Please design the lid over the electrics bay of a benchtop machine. A screw presenter stands on it and lifts out with it; afterwards the presenter must be back in the same place, because a robot picks from it.

The opening is 204 mm wide and 316 mm deep. Measure from its centre, x right and y rearward. Two bearers lie 3 mm below the deck's top, with inner edges at x = ±90 and M3 threads at x = ±96, y = -142, 0 and 142.

The presenter's base takes M3 screws from above at x = -9 and 23, y = -145 and 57. It weighs 47 N with the presenter. Its cable needs a grommet in a 20 mm hole at x = 7, y = 103.

The top must be flush, because loose screws are swept off it. Yearly need: 200.

A flush lid on bearers 3 mm down is a 3 mm sheet. I use stainless 304, laser-cut, because it is swept and handled bare. At 203.4 x 315.4 mm it leaves 0.3 mm all round.

Six countersunk M3 holes do two jobs: the heads lie flush, and their cones draw the lid back to the same place each time.

The presenter's four screws go into M3 threads in the sheet itself, six pitches deep, so nothing loose is needed underneath. Between the bearers the span is 180 mm. With I = 315 x 3³ / 12 = 709 mm⁴, 47 N at the middle bends it 0.04 mm, so it needs no ribs. The corners have a 3 mm radius. Left as the laser cuts them, the edges would be sharp, which is a hazard on a sheet that is handled bare, so all outer edges, top and bottom, are filed to a 0.3 mm chamfer. At the very top this widens the gap from 0.3 to 0.6 mm, still too narrow for a screw to drop in.

The model, in build123d:

```python
"""Deck hatch. Lies flush in the centre deck; its countersunk screws bring it back to the same place."""

from build123d import *

CLEAR = {3: 3.4, 4: 4.5, 5: 5.5, 6: 6.6}
SINK = 2.24  # a countersink's diameter over the screw's
EDGE_BREAK = 0.3  # filed after cutting, because the lid is handled bare
DECK_Z = 128
DECK_T = 3
FRONT_Y, BASE_L = 15, 545
REAR_Y = FRONT_Y + BASE_L
DECK_HOLE_X, DECK_HOLE_Y, GROMMET_D = 122, 505, 20
DECK_HATCH_X, DECK_HATCH_Y, DECK_GAP = 102, 244, 0.3  # lifts out with the presenter: the way to PLC, drives, relay and contactor
DECK_HATCH_SCREW = (96, 142)
PRESENTER_X = 7
PRESENTER_Y = 268
PRESENTER_L = 180
PLINTH_EAR = 22
PLINTH_SCREW_X = 16
HIGH = (Align.CENTER, Align.CENTER, Align.MAX)
CUT = Mode.SUBTRACT
FACING = {"+z": (0, 0, 0), "-z": (180, 0, 0), "+x": (0, 90, 0), "-x": (0, -90, 0), "+y": (-90, 0, 0), "-y": (90, 0, 0)}


def both(value):
    return (-value, value)


def grid(us, vs):
    return [(u, v) for u in us for v in vs]


def on(face, level, points):
    """Places on the face that looks that way, with z out of it; the points give the other two coordinates."""
    k = "xyz".index(face[1])
    return [Location((*p[:k], level, *p[k:]), FACING[face]) for p in points]


def within(frames, places, down=0):
    """The places as they lie in each of the frames, and so far below their face."""
    return [frame * place * Pos(0, 0, -down) for frame in frames for place in places]


def drill(places, d, depth):
    with Locations(*places):
        Cylinder(d / 2, depth, align=HIGH, mode=CUT)


def countersink(places, d, mouth):
    """A cone of 90 degrees from the mouth's diameter down to the hole's."""
    with Locations(*places):
        Cone(d / 2, mouth / 2, (mouth - d) / 2, align=HIGH, mode=CUT)


GROMMETS = on("+z", DECK_Z, grid((-DECK_HOLE_X, DECK_HOLE_X, PRESENTER_X), [DECK_HOLE_Y]))
DECK_HATCH = Pos(0, (DECK_HATCH_Y + REAR_Y) / 2, DECK_Z)
PLINTH = Pos(PRESENTER_X, PRESENTER_Y, DECK_Z)
PLINTH_HOLES = grid(both(PLINTH_SCREW_X), (-PLINTH_EAR / 2, PRESENTER_L + PLINTH_EAR / 2))
DECK_HATCH_HOLES = grid(both(DECK_HATCH_SCREW[0]), (-DECK_HATCH_SCREW[1], 0, DECK_HATCH_SCREW[1]))


def deck_holes(points):
    places = on("+z", 0, points)
    drill(places, CLEAR[3], DECK_T)
    countersink(places, CLEAR[3], 3 * SINK)


here = [DECK_HATCH.inverse()]
with BuildPart() as hatch:
    with BuildSketch():
        RectangleRounded(2 * (DECK_HATCH_X - DECK_GAP), REAR_Y - DECK_HATCH_Y - 2 * DECK_GAP, 3)
    extrude(amount=-DECK_T)
    chamfer(hatch.edges().group_by(Axis.Z)[0] + hatch.edges().group_by(Axis.Z)[-1], EDGE_BREAK)  # the outer edges, below and above
    deck_holes(DECK_HATCH_HOLES)
    drill(within(here, GROMMETS[2:]), GROMMET_D, DECK_T)
    drill(within(here, within([PLINTH], on("+z", 0, PLINTH_HOLES))), 3, DECK_T)

result = hatch.part
```
